Your part chops toilet waste before it reaches the pump. It turns with the motor's shaft, anticlockwise seen from its free end, at 2,800 rpm.

Datum: the shoulder at the shaft's end, on the axis; heights run toward the free end.

- Shaft nose: M6, 19 mm long, with two flats 4.6 mm apart. The shoulder is 9 mm in diameter. An M6 lock nut, up to 7 mm high, goes on last, at 2 N·m.
- Below: a fixed steel plate, 0.9 mm under the shoulder.
- Around: a chamber of 24.6 mm radius. On one side five fixed teeth stand inward to 23.9 mm radius, across 66° of the circle; the gaps between them are open from below the shoulder to 8.4 mm above it. All waste leaves between them.
- A jam stalls the shaft at 2 N·m.
- Sewage, salt water, grit; shaft, nut and plate are stainless steel.

20,000 a year.

The waste must be cut where it leaves, so the cutter has to sweep both the plate and the teeth. Three arms do the first, and a prong standing up at the end of each does the second. At 120° only one prong is in the teeth at a time, so the whole torque goes into one cut.

Prongs run at 23.5 mm radius, 0.4 mm from the teeth, and are 10 mm high to cover the open gaps. Arms are 9 mm wide and 4 mm thick. Their leading edges are bevelled to a land of 0.2 mm.

Phosphor bronze stands salt water and does not gall on stainless steel. The shape suits investment casting; grinding the underside and the prongs' outside then sharpens the edges and sets the gaps. The edges are not hardened, so grit will blunt them.

The 14 mm hub is 10 mm high, with a bore that fits the two flats. The nut's 1.7 kN on about 37 mm² of shoulder gives 45 MPa.

The model, in CadQuery:

```python
"""Cutter."""

from math import sqrt
import cadquery as cq

NOSE_D = 6
NOSE_FLAT = 2.3
FIT = 0.06  # play of the cutter's bore on the shaft's nose
CUTTER_R, CUTTER_HUB_D, CUTTER_HUB_H = 23.5, 14, 10
ARMS, ARM_W, ARM_T, PRONG_H, EDGE_LAND = 3, 9, 4, 10, 0.2


def nose_section(play=0.0):
    return (
        cq.Sketch()
        .circle((NOSE_D + play) / 2)
        .rect(2 * NOSE_FLAT + play, 2 * NOSE_D, mode="i")
    )


def cutter_casting(stock=0.0):
    """Three arms that sweep the plate, each with a prong that sweeps the fixed teeth; the leading edges are bevelled."""
    reach, edge, root = CUTTER_R + stock, ARM_W / 2, CUTTER_R - ARM_T
    tip = sqrt(CUTTER_R ** 2 - edge ** 2) - EDGE_LAND
    prong = (
        cq.Workplane("XY")
        .polyline([(root, -edge), (reach, -edge), (reach, edge), (tip, edge), (root, edge - ARM_T)])
        .close()
        .extrude(PRONG_H)
    )
    arm = (
        cq.Workplane("YZ")
        .polyline([(-edge, 0), (edge, 0), (edge, EDGE_LAND), (edge - ARM_T, ARM_T), (-edge, ARM_T)])
        .close()
        .extrude(reach)
        .union(prong)
        .intersect(cq.Workplane("XY").circle(reach).extrude(PRONG_H))
    )
    casting = cq.Workplane("XY").circle(CUTTER_HUB_D / 2).extrude(CUTTER_HUB_H)
    for i in range(ARMS):
        casting = casting.union(arm.rotate((0, 0, 0), (0, 0, 1), i * 360 / ARMS))
    return casting


bore = cq.Workplane("XY").placeSketch(nose_section(FIT)).extrude(CUTTER_HUB_H)
cutter = cutter_casting().cut(bore)

result = cutter
```
